This is the body of a 500 ml separatory funnel. It holds two liquids while they settle and carries the tap that draws off the lower one.

- Hold 500 ml plus 50 ml free; boundary at most 30 mm across with 10 ml left. Contents visible.
- Neck, from the rim down: taper 1:10, 24 mm at the mouth, 26 mm long. The stopper's 3 mm wide groove ends 15.5 mm down and must admit air at one angle only.
- Tap plug, horizontal: taper 1:10, 14.5 to 11.5 mm over 30 mm, with a 3 mm cross bore at mid-length, placed within 0.5 mm. A 13.5 mm washer runs on the small end.
- Hang in rings 70 to 80 mm inside.
- Outlet: enter 12 mm necks by 60 mm.
- Loads: 0.2 bar; 590 N mm on the plug if its grease fails.
- Acetone, dichloromethane, acid; 121 °C autoclave.
- At most 260 g. 20,000 a year.

Solvents and the need to see the boundary call for borosilicate glass. The bulb is blown in a mould, the barrel and stem are sealed on in the flame, and the seats are ground after annealing.

A cone of 14.3° a side leaves a boundary about 27 mm across at 10 ml, and both ring sizes rest on its straight part. The 95 mm bulb holds about 600 ml. A 2 mm wall gives about 225 g; 3 mm would add some 85 g and exceed the limit.

The ports are 4 mm, so a 3 mm bore that sits 0.5 mm off stays inside them. The throat is 12 mm outside and 8 mm inside, so 590 N mm bends it by 590 / 136 = 4.3 MPa, under the 7 MPa I allow.

The 2 mm vent hole is 17 mm below the rim, where the groove reaches it. The 10 mm stem ends in a 45° bevel, with its edge fire-polished.

The part in FreeCAD (millimetres):

```python
"""Vessel; heights are from the stem's tip, up to the rim at 344."""

import FreeCAD as App
import Part
from FreeCAD import Vector
from math import radians, sin, tan

TAPER = 1 / 20  # on the radius: ground cones are 1:10 on the diameter
BULB_R = 47.5
WALL = 2
CONE_ANGLE, SHOULDER_ANGLE = 14.3, 23
THROAT_R, THROAT_Z = 6, 104
THROAT_BLEND, BELLY_BLEND, SHOULDER_BLEND, NECK_BLEND = 50, 68, 33, 7
RIM_Z = 344
JOINT_R, JOINT_L, LEAD_IN = 12, 26, 0.5
NECK_R, NECK_Z = 14, 312
BEAD_R, BEAD_H = 16.5, 6.5
VENT_D, VENT_MOUTH, VENT_DROP = 2, 3.5, 17
COCK_Z = 86
SEAT_R, BARREL_L = 7.25, 30
EDGE_BREAK = 0.3  # at the seat's small end, where the washer runs
PORT_D, PORT_Z = 4, 8.5  # wider than the bore, as the plug is lapped in to its depth within 0.5
SEAL_BLEND = 1.5
STEM_R, STEM_WALL, STEM_FLARE, BEVEL = 5, 1.5, 0.6, 45
POINT_Z, TIP_ROUND = -0.5, 0.4  # the bevel's point, before fire-polishing rounds it
HALF = BARREL_L / 2
BELLY_Z = THROAT_Z + (BULB_R - THROAT_R) / tan(radians(CONE_ANGLE))
SHOULDER_Z = NECK_Z - (BULB_R - NECK_R) * tan(radians(SHOULDER_ANGLE))
VENT_Z = RIM_Z - VENT_DROP
VENT_R = NECK_R + TAPER * (VENT_Z - NECK_Z)
# profiles have the radius along x and the axis along y of their plane
UPRIGHT = App.Placement(Vector(0, 0, 0), App.Rotation(Vector(1, 0, 0), 90))
COCK_PLANE = App.Placement(Vector(0, 0, COCK_Z), App.Rotation(Vector(1, 1, 0), 180))
STEM_PLANE = App.Placement(Vector(0, 0, COCK_Z), App.Rotation(Vector(1, 0, 0), -90))


def joint_r(depth):
    """Radius of socket and stopper at that depth under the rim."""
    return JOINT_R - TAPER * depth


def seat_r(x):
    """Radius of seat and plug at x."""
    return SEAT_R - TAPER * (HALF - x)


BULB = [(THROAT_R, COCK_Z), (THROAT_R, THROAT_Z, THROAT_BLEND), (BULB_R, BELLY_Z, BELLY_BLEND),
        (BULB_R, SHOULDER_Z, SHOULDER_BLEND), (NECK_R, NECK_Z, NECK_BLEND),
        (NECK_R + 1.1, RIM_Z - BEAD_H - 0.7, 1.5), (BEAD_R, RIM_Z - BEAD_H + 0.7, 1.5),
        (BEAD_R, RIM_Z, 2), (0, RIM_Z)]
BARREL = [(0, -HALF), (7.9, -HALF, 0.5), (8, -13.9, 0.8), (9.7, -12, 1.8), (8.2, -10, 1.5),  # small ring
          (9.8, 7.5, 2), (13.3, 11.7, 3), (10, HALF, 1.5), (0, HALF)]  # large ring
STEM = [(STEM_R + STEM_FLARE, 0), (STEM_R + STEM_FLARE, 10, 30), (STEM_R, 18, 30), (STEM_R, COCK_Z - POINT_Z)]
STEM_ROOM = [(PORT_D / 2, 0), (PORT_D / 2, PORT_Z, 1), (STEM_R - STEM_WALL, PORT_Z + 2.5, 2), (STEM_R - STEM_WALL, COCK_Z + 1)]


def bulb_room(stock=0):
    """From the upper port to the mouth, with that much glass left in the socket."""
    lift, drop = WALL * tan(radians(CONE_ANGLE / 2)), WALL * tan(radians(45 - SHOULDER_ANGLE / 2))
    return [(PORT_D / 2, COCK_Z - 1), (PORT_D / 2, COCK_Z + PORT_Z, 1), (THROAT_R - WALL, COCK_Z + PORT_Z + 3, 2),
            (THROAT_R - WALL, THROAT_Z + lift, THROAT_BLEND - 2 * WALL),
            (BULB_R - WALL, BELLY_Z + lift, BELLY_BLEND - WALL),
            (BULB_R - WALL, SHOULDER_Z - drop, SHOULDER_BLEND - WALL), (NECK_R - WALL, NECK_Z - drop, NECK_BLEND),
            (joint_r(JOINT_L) - stock, RIM_Z - JOINT_L), (joint_r(LEAD_IN) - stock, RIM_Z - LEAD_IN),
            (JOINT_R + LEAD_IN + 1, RIM_Z + 1)]


def barrel_room(stock=0):
    """The tapered seat and its two lead-ins, with that much glass left in it."""
    end = HALF - LEAD_IN
    return [(seat_r(-end) + 2 * EDGE_BREAK, -HALF - LEAD_IN), (seat_r(-end) - stock, stock * LEAD_IN / EDGE_BREAK - end),
            (seat_r(end) - stock, end - stock), (seat_r(end) + 2 * LEAD_IN, HALF + LEAD_IN)]


def turned(profile, plane=UPRIGHT):
    """The solid between a profile and its axis."""
    points = list(dict.fromkeys([(0, profile[0][1]), *profile, (0, profile[-1][1])]))
    corners = [plane.multVec(Vector(p[0], p[1], 0)) for p in points]
    edges, last = [], corners[0]
    for i in range(1, len(points)):
        corner = corners[i]
        if len(points[i]) == 3:
            radius = points[i][2]
            back = (corners[i - 1] - corner).normalize()
            ahead = (corners[(i + 1) % len(corners)] - corner).normalize()
            half_angle = back.getAngle(ahead) / 2
            reach = radius / tan(half_angle)
            start, end = corner + back * reach, corner + ahead * reach
            middle = corner + (back + ahead).normalize() * (radius / sin(half_angle) - radius)
            edges.append(Part.LineSegment(last, start).toShape())
            edges.append(Part.Arc(start, middle, end).toShape())
            last = end
        else:
            edges.append(Part.LineSegment(last, corner).toShape())
            last = corner
    edges.append(Part.LineSegment(last, corners[0]).toShape())
    axis = plane.Rotation.multVec(Vector(0, 1, 0))
    return Part.Face(Part.Wire(edges)).revolve(plane.Base, axis, 360)


vessel = turned(BARREL, COCK_PLANE)
vessel = vessel.fuse(turned(BULB)).removeSplitter()
vessel = vessel.fuse(turned(STEM, STEM_PLANE)).removeSplitter()
seals = [e for e in vessel.Edges if isinstance(e.Curve, Part.BSplineCurve)]
vessel = vessel.makeFillet(SEAL_BLEND, seals)  # where throat and stem meet the barrel
vessel = vessel.cut(turned(bulb_room()))
vessel = vessel.cut(turned(STEM_ROOM, STEM_PLANE))
vessel = vessel.cut(turned(barrel_room(), COCK_PLANE))

# drip tip
bevel = Part.makeBox(8 * STEM_R, 4 * STEM_R, 2 * STEM_R, Vector(-4 * STEM_R, -2 * STEM_R, -2 * STEM_R))
bevel.rotate(Vector(0, 0, 0), Vector(0, 1, 0), BEVEL)
bevel.translate(Vector(STEM_R, 0, POINT_Z))
vessel = vessel.cut(bevel)
vessel = vessel.makeFillet(TIP_ROUND, [e for e in vessel.Edges if isinstance(e.Curve, Part.Ellipse)])

# vent hole
vent, inward = Vector(0, -VENT_R, VENT_Z), Vector(0, 1, 0)
vessel = vessel.cut(Part.makeCylinder(VENT_D / 2, NECK_R, vent, inward))
vessel = vessel.cut(Part.makeCone(VENT_MOUTH / 2, 0, VENT_MOUTH / 2, vent, inward))

result = vessel
Part.show(result)
```
